- A one-way drag brake that helps an unpowered bed actuator to hold its load.
- Drum: 22 mm, hardened, ground and greased steel; friction 0.10 to 0.15. It is free for 17 mm in front of a wheel's face, which is the datum.
- Anchor: an M3 screw parallel to the drum, 10.9 mm to the right of its axis and 22.3 mm above it, seen from the front. Its seat is 0.6 mm in front of the datum.
- Drum turning anticlockwise, seen from the front: hold at least 0.7 N m, but slip below 2 N m, as the motor must drive through it.
- Clockwise: drag under 0.3 N m.
- Up to 105 rpm, 5 to 40 °C, 20,000 a year.

A wrapped spring gives different torques in the two directions with one piece of wire and no current. It is coiled from 1.6 mm spring steel on a wire former.

The torque follows from preload and wrap angle. The free spring is wound 40° tighter than it sits, which gives 310 N mm. Two coils wrap 4π radians. Gripping, it holds 310 × (e^(4πμ) − 1): 0.8 N m at a friction of 0.10 and 1.7 at 0.15. Slackening, it drags 0.26 N m at most. The preload bends the wire to 32 × 310/(π × 1.6³) = 770 MPa, which spring wire carries.

The coils run anticlockwise from the anchored end, so an anticlockwise drum pulls them tight. Their 2 mm pitch leaves 0.4 mm between them.

A straight 23 mm leg leaves the coil at a tangent and ends in an eye of 3.2 mm inside, for the M3 screw. It lies flat on the anchor's seat.

The model, in build123d:

```python
"""Brake spring, drawn as it sits on the drum. Free, it is wound 40 degrees tighter.

The origin is on the drum's axis, 1.4 mm in front of the datum, and Z points to the front.
In place, X stands 41.8 degrees anticlockwise from upright, seen from the front.
"""

from build123d import *

DRUM_D = 22
WIRE, COILS, COIL_PITCH, SPRING_LEG, EYE_R, EYE_ANGLE = 1.6, 2, 2, 23, 2.4, 240
COIL_R = (DRUM_D + WIRE) / 2

with BuildPart() as spring:
    with BuildLine() as hook:
        CenterArc((COIL_R - EYE_R, -SPRING_LEG), EYE_R, -EYE_ANGLE, EYE_ANGLE)
        Line((COIL_R, -SPRING_LEG), (COIL_R, 0))
    coils = [Edge.make_helix(COIL_PITCH, COIL_PITCH / 2, COIL_R).moved(Pos(0, 0, k * COIL_PITCH / 2) * Rot(0, 0, 180 * k)) for k in range(2 * COILS)]
    path = Wire([*hook.edges(), *coils])
    with BuildSketch(Plane(path @ 0, z_dir=path % 0)):
        Circle(WIRE / 2)
    sweep(path=path, clean=False)

result = spring.part
```
